- Left half of a walking toy's gearbox; it locates motor, gears, crank and hip rod. 100,000 a year, greased.
- Datum: hip axis on the split plane; positions are (ahead, up), depths outward.
- Hip rod: 4 mm, with a 6 mm collar from 10.9 to 12.1 deep; up to 520 N on its seat.
- Link rod: 2.5 mm at (10, 0), collar from 9.1.
- Crank: 3 mm at (3.3, 11.5), up to 260 N; its eccentric starts at 12.1.
- Gear pins, 2 mm, fixed in the right half, ending at 8.7: (3, 24.1) and (12.5, 20.7), gears up to 6.3 deep; (14.8, 10.3), gear up to 3.8.
- Motor: upright, 20.1 × 15.1 × 25, front face down at (3, 36.8), boss 6.1; out of its top stand a rear bearing boss, also 6.1, and two solder tags, 13.2 apart from front to back, which need an opening.
- Screws, 2.3 mm, from the right: (5.4, −2.2), (18.7, 31.6), (16.9, 59.8).
- Shoulder shaft: 5.6 mm bore at (2.5, 62), from 12.4; to be carried during assembly.
- Torso cradles: 9.15 deep.

The motor is 15.1 mm across its flats and the cradles leave 9.15 mm, so the half is 9.1 mm deep with a 1.4 mm wall. ABS, moulded in one piece, puts every axis in the same tool, which keeps the gear centres true.

The hip rod has a 7 mm boss, ending at its collar. The seat is 4.7 mm long and 0.03 mm tight: 520/(4 × 4.7) = 28 MPa, which is to be tested. The crank runs in a 3.12 mm bore, lengthened by an outside boss to 4.2 mm, so 260 N gives 21 MPa.

Bosses reach in from the wall and stop 0.1 mm short of each gear. Their bores are 2.06 mm and open outward. The pins are fixed on the other side, so here they only need support, and their length is free.

A cross rib holds the motor's boss. Outside, a tapered peg carries the shoulder shaft until the torso closes. Three bosses take the screws, with spigots that line up the halves.

The part in CadQuery (millimetres):

```python
"""Gearbox left.

Drawn from the robot's datum on the floor: x runs outward from the split plane, ahead is -y, and z is up.
The brief's datum, the hip axis, lies at y = 2.5, z = 102.
"""

import math
import cadquery as cq

WALL = 1.5
RIB = 1.3
RIB_DRAFT = 0.6
ABS_GRIP = 0.03  # interference of ABS on a knurl
FAR = 45  # beyond every wall
PILOT_D = 1.9
BOSS_D = 4.8
SPIGOT_D = 3.9
SPIGOT_H = 0.8
HIP = (2.5, 102)
SHOULDER = (0, 164)
LINK_OFFSET = 10  # the levelling link lies this far ahead of hip and ankle
CRANK_RISE = 12
FORK_LEAN = 16
ROCKER_X = (12.4, 14.7)  # faces of the shaft's crank
HIP_ROD_D = 4
ROD_D = 2.5  # the levelling links' rod
BUSH_D = 7
MODULE = 0.5
PINION_SHIFT = 0.2
SECOND_TEETH = 30
THIRD_TEETH = 32
OUTPUT_TEETH = 36
PINION_TEETH = 10
TRAIN_ANGLES = (186, 77, 20)  # crank to third gear, to second gear, to crown
CASE = [(-15, 96.4, 3), (10.95, 96.4, 3), (10.95, 165.3, 1.5), (-17, 165.3, 1.5),
        (-19.6, 156, 3), (-19.6, 125), (-22.9, 117, 8), (-22.9, 106.5, 8)]
CASE_HALF = 9.1
CASE_WALL = 1.4
CASE_SCREWS = [(-2.9, 99.8), (-16.2, 133.6), (-14.4, 161.8)]
ROD_SEAT_X = (6.2, 12.1)  # the hip rod's seats in the case
LINK_SEAT_L = 2.8
CRANK_BOSS = (6, 11.9)  # diameter, face
CARRIER = (5.3, 21, 0.7)  # pegs that carry the shoulder shafts: diameter, tip, flat above the axis
END_PLAY = 0.1  # of a gear, each way
PIN_D = 2
PIN_BOSS_D = 4.2
CRANK_D = 3
CROWN_X = (1.55, 2.75, 3.9, 6.3)  # faces across the case
SECOND_X = (1, 4.2, 6.3)
THIRD_X = (-2.8, 1.6, 3.8)
MOTOR_D = 20.1  # size 130
MOTOR_L = 25
MOTOR_BOSS = (6.1, 1.6)  # diameter, height
MOTOR_RISE = 12.7
MOTOR_TAGS = 13.2


def step(start, length, angle):
    """The point that lies a length from start, at an angle from +y toward +z."""
    return start[0] + length * math.cos(math.radians(angle)), start[1] + length * math.sin(math.radians(angle))


def centres(teeth):
    return MODULE * ((teeth + PINION_TEETH) / 2 + PINION_SHIFT)


CRANK = step(HIP, CRANK_RISE, 90 + FORK_LEAN)
THIRD = step(CRANK, centres(OUTPUT_TEETH), TRAIN_ANGLES[0])
SECOND = step(THIRD, centres(THIRD_TEETH), TRAIN_ANGLES[1])
CROWN = step(SECOND, centres(SECOND_TEETH), TRAIN_ANGLES[2])
MOTOR_Z = CROWN[1] + MOTOR_RISE
LINK_ROD = (HIP[0] - LINK_OFFSET, HIP[1])
CASE_INSIDE = CASE_HALF - CASE_WALL
HIP_FACE = ROD_SEAT_X[1] - 1.2


def tan(angle):
    return math.tan(math.radians(angle))


def oblong(y0, y1, z0, z1):
    return [(y0, z0), (y1, z0), (y1, z1), (y0, z1)]


def outline(points, x, inset=0):
    """A closed wire through counterclockwise corners, each with its radius, drawn in by inset."""
    corners = []
    for before, here, after in zip(points[-1:] + points[:-1], points, points[1:] + points[:1]):
        p = complex(*here[:2])
        a, b = ((complex(*q[:2]) - p) / abs(complex(*q[:2]) - p) for q in (before, after))
        convex = math.copysign(1, (b.conjugate() * a).imag)
        half = math.acos(max(-1, min(1, (a.conjugate() * b).real))) / 2
        middle = (a + b) / abs(a + b)
        p += middle * convex * inset / math.sin(half)
        if len(here) > 2:
            r = here[2] - convex * inset
            corner = [p + a * r / math.tan(half), p + middle * r * (1 / math.sin(half) - 1), p + b * r / math.tan(half)]
        else:
            corner = [p]
        corners.append([cq.Vector(x, q.real, q.imag) for q in corner])
    edges = []
    for corner, following in zip(corners, corners[1:] + corners[:1]):
        if len(corner) > 1:
            edges.append(cq.Edge.makeThreePointArc(*corner))
        edges.append(cq.Edge.makeLine(corner[-1], following[0]))
    return cq.Wire.assembleEdges(edges)


def pad(points, start, end, draft=1, inset=0, edge=0):
    """An outline raised from start to end. It narrows by the draft, and may end in a chamfered edge."""
    narrow = inset + tan(draft) * (end - start - edge)
    levels = [(start, inset), (end - edge, narrow)]
    if edge:
        levels.append((end, narrow + edge))
    return cq.Workplane(obj=cq.Solid.makeLoft([outline(points, x, i) for x, i in levels], True))


def turned(profile, at):
    """A profile of (radius, x) revolved about the line along x through a point (y, z)."""
    return (cq.Workplane("XY", origin=(0, *at))
            .polyline([(x, r) for r, x in profile]).close()
            .revolve(360, (0, 0, 0), (1, 0, 0)))


def peg(at, diameter, start, end, draft=RIB_DRAFT):
    """A round boss or hole of that diameter at start. It narrows toward end by the draft."""
    return turned([(0, start), (diameter / 2, start), (diameter / 2 - tan(draft) * abs(end - start), end), (0, end)], at)


def rib(points, start=-2):
    """A rib that grows from a half shell's wall; start is its free edge, measured from the seam."""
    return pad(points, start, FAR, -RIB_DRAFT)


def screw_post(at):
    """The boss that a screw cuts into."""
    return peg(at, BOSS_D, -2, FAR, -RIB_DRAFT)


def spigot(at):
    return peg(at, SPIGOT_D, 0.5, -SPIGOT_H, 3)


def pilot(at):
    mouth, floor = -SPIGOT_H, CASE_INSIDE
    return turned([(0, mouth - 1), (PILOT_D / 2 + 0.2, mouth - 1), (PILOT_D / 2 + 0.2, mouth), (PILOT_D / 2, mouth + 0.3),
                   (PILOT_D / 2 - tan(0.5) * (floor - mouth), floor), (0, floor)], at)


def lead_in(at, diameter, face, way, size):
    """The chamfer at the mouth of a bore that runs from a face in that way."""
    return turned([(0, face - way * 0.1), (diameter / 2 + size + 0.1, face - way * 0.1),
                   (diameter / 2 - 0.1, face + way * (size + 0.1)), (0, face + way * (size + 0.1))], at)


def case_notch():
    """The opening for the motor's tags and rear bearing."""
    y, half = CROWN[0], MOTOR_TAGS / 2 + 1.8
    bottom, top = MOTOR_Z + MOTOR_L - 1, CASE[2][1] + 1
    return (cq.Workplane("XY", origin=(0, y, bottom))
            .polyline([(0, -half - 0.1), (3.3, -half), (3.3, half), (0, half + 0.1), (-3.3, half), (-3.3, -half)]).close()
            .extrude(top - bottom)
            .edges("|Z and (>X or <X)").fillet(0.5))


def case_bores():
    """The crankshaft's bearing, the seats of the two rods and the open seats of the gear pins, which take any length of pin."""
    bores = [(CRANK, CRANK_D + 0.12), (HIP, HIP_ROD_D - ABS_GRIP), (LINK_ROD, ROD_D - ABS_GRIP)]
    bores += [(at, PIN_D + 0.06) for at in (CROWN, SECOND, THIRD)]
    return [peg(at, diameter, 3, ROD_SEAT_X[1] + 1, 0) for at, diameter in bores]


def carrier():
    """The peg that holds a shoulder shaft in line until the torso's bearings take it, and the bar that it is pushed up to."""
    (diameter, tip, flat), (y, z), r = CARRIER, SHOULDER, CARRIER[0] / 2
    root = CASE_HALF - 0.6
    pin = turned([(0, root), (r + 0.06, root), (r - 0.15, tip - 0.7), (r - 0.8, tip), (0, tip)], SHOULDER)
    return [pin.intersect(pad(oblong(y - diameter, y + diameter, z - diameter, z + flat), root, tip + 1, RIB_DRAFT)),
            pad(oblong(y - r - 1, y + r + 1, z - RIB, z), root, ROCKER_X[0] - 0.1)]


outside, y = CASE_HALF - 0.5, CROWN[0]
reach = {CROWN: CROWN_X[3], SECOND: SECOND_X[2], THIRD: THIRD_X[2]}

room = pad(CASE, -1, CASE_INSIDE, RIB_DRAFT, CASE_WALL - 0.1)
motor_boss = cq.Workplane("XY", origin=(0, y, MOTOR_Z - 3)).circle((MOTOR_BOSS[0] + 0.1) / 2).extrude(4)
cradle = rib(oblong(y - MOTOR_D / 2 - RIB - 0.2, CASE[1][0], MOTOR_Z - WALL, MOTOR_Z - 0.15)).cut(motor_boss)
room = room.cut(cradle)
room = room.cut(rib(oblong(y - MOTOR_D / 2 - RIB - 0.2, y - MOTOR_D / 2 - 0.15, MOTOR_Z - 1, CASE[2][1])))
for at in CASE_SCREWS:
    room = room.cut(screw_post(at))
room = room.cut(peg(HIP, BUSH_D, ROD_SEAT_X[0], 12, -1))
room = room.cut(peg(LINK_ROD, ROD_D + 3.2, CASE_HALF - LINK_SEAT_L, 12, -1))

case = pad(CASE, 0, CASE_HALF, RIB_DRAFT, edge=0.4).cut(room)
case = case.union(peg(HIP, BUSH_D, outside, HIP_FACE, 1))
case = case.union(peg(CRANK, CRANK_BOSS[0], outside, CRANK_BOSS[1], 1))
for part in carrier():
    case = case.union(part)
for at, face in reach.items():
    end = face + END_PLAY
    case = case.union(peg(at, PIN_BOSS_D, end, CASE_INSIDE + 0.5, -RIB_DRAFT))
    case = case.cut(lead_in(at, PIN_D + 0.1, end, 1, 0.25))
for bore in case_bores():
    case = case.cut(bore)
for at, diameter, face in [(HIP, HIP_ROD_D, HIP_FACE), (LINK_ROD, ROD_D, CASE_HALF)]:
    case = case.cut(lead_in(at, diameter, face, -1, 0.3))
case = case.cut(lead_in(CRANK, CRANK_D + 0.12, CASE_INSIDE, 1, 0.3))
for at in CASE_SCREWS:
    case = case.union(spigot(at))
case = case.cut(case_notch())
for at in CASE_SCREWS:
    case = case.cut(pilot(at))

result = case
```
